An aileron 715 mm long needs a front member that carries its hinges and limits its swing. From the hinge line, the trailing edge lies 78 mm aft and is 1.8 mm thick; two 0.6 mm skins run forward from it, opening at 12.6°. Three hinge points, with round legs 5 mm across reaching 13 mm aft of the hinge line, sit in the middle and 345.5 mm to each side. The wing's own spar has a flat face 1 mm ahead of the hinge line. In neutral, the aileron's middle plane isn't square to that face: it slopes 6.3° down toward the trailing edge. The aileron swings 20° up and 12° down and must stop mechanically somewhere beyond. Air loads reach 20 N, with 0.5 N·m about the hinge. Eighty are wanted a year, for outdoor use.

Strength is no issue at 20 N spread over three hinges, so the hinges and the glue faces size this strip. I make it of spruce, bevelled to section, sawn to length and drilled.

It is 14 mm deep from the hinge line, so the 13 mm hinge legs lie wholly in wood, glued into 5 mm holes drilled right through. Its upper and lower faces follow the inside of the skins and give them a wide glue face.

The front comes to a blunt edge on the hinge line. From there each bevel leans back 30° from square, so the aileron turns freely through its 20° and 12°. Beyond that, at about 43° up or 30° down, a bevel meets the wing's spar at its shoulder and acts as the stop, with no extra piece. The two differ because the aileron slopes 6.3° in neutral. The front edge and both shoulders are rounded to 1.5 mm, so that they don't splinter or dig in. The strip is painted except on its glue faces.

The part in CadQuery (millimetres):

```python
"""Aileron spar."""

from math import atan2, cos, degrees, radians, tan
import cadquery as cq

SKIN_T = 0.6
WING_CHORD = 333
WING_THICK = 40
WING_TE = 1.8
WING_UPPER = ((9, 25, 0), (26, 34, 95), (66, WING_THICK, 300), (162, WING_THICK, 260), (WING_CHORD, WING_TE, 0))
HINGE_GAP = 1
NOSE_SPAR = 14
BEVEL = 30
HINGE_D = 5
HINGE_INSET = 12
SPAN = 3000
ROOT_RIB_T = 18
RIB_T = 6
BOLT_Y = 45
ROOT_Y, TIP_Y = BOLT_Y + ROOT_RIB_T / 2, SPAN / 2 - RIB_T
BAY = (TIP_Y - ROOT_Y - RIB_T) / 2
WING_WEDGE = degrees(atan2(WING_THICK - WING_TE, WING_CHORD - WING_UPPER[-2][0])) / 2
AILERON_CHORD = 78
AILERON_SPAN = BAY - 2 * HINGE_GAP


def hinge_stations():
    return [k * (AILERON_SPAN / 2 - HINGE_INSET) for k in (-1, 0, 1)]


def flap_half(aft):
    """Half the thickness under the skins, so far behind the hinge."""
    return WING_TE / 2 + (AILERON_CHORD - aft) * tan(radians(WING_WEDGE)) - SKIN_T / cos(radians(WING_WEDGE))


def nose_spar_profile():
    """Its two bevels are the hard stops of the surface."""
    shoulder = flap_half(0) / (1 / tan(radians(BEVEL)) + tan(radians(WING_WEDGE)))
    half = [(-a, flap_half(a)) for a in (shoulder, NOSE_SPAR)]
    return [(0, 0), *[(x, -w) for x, w in half], *reversed(half)]


def nose_spar():
    return (
        cq.Workplane("XZ")
        .polyline(nose_spar_profile())
        .close()
        .extrude(AILERON_SPAN / 2, both=True)
        .edges("|Y and (not <X)")
        .fillet(1.5)
        .faces("<X")
        .workplane(origin=(0, 0, 0))
        .pushPoints([(y, 0) for y in hinge_stations()])
        .hole(HINGE_D, NOSE_SPAR + 2)
    )


result = nose_spar()
```
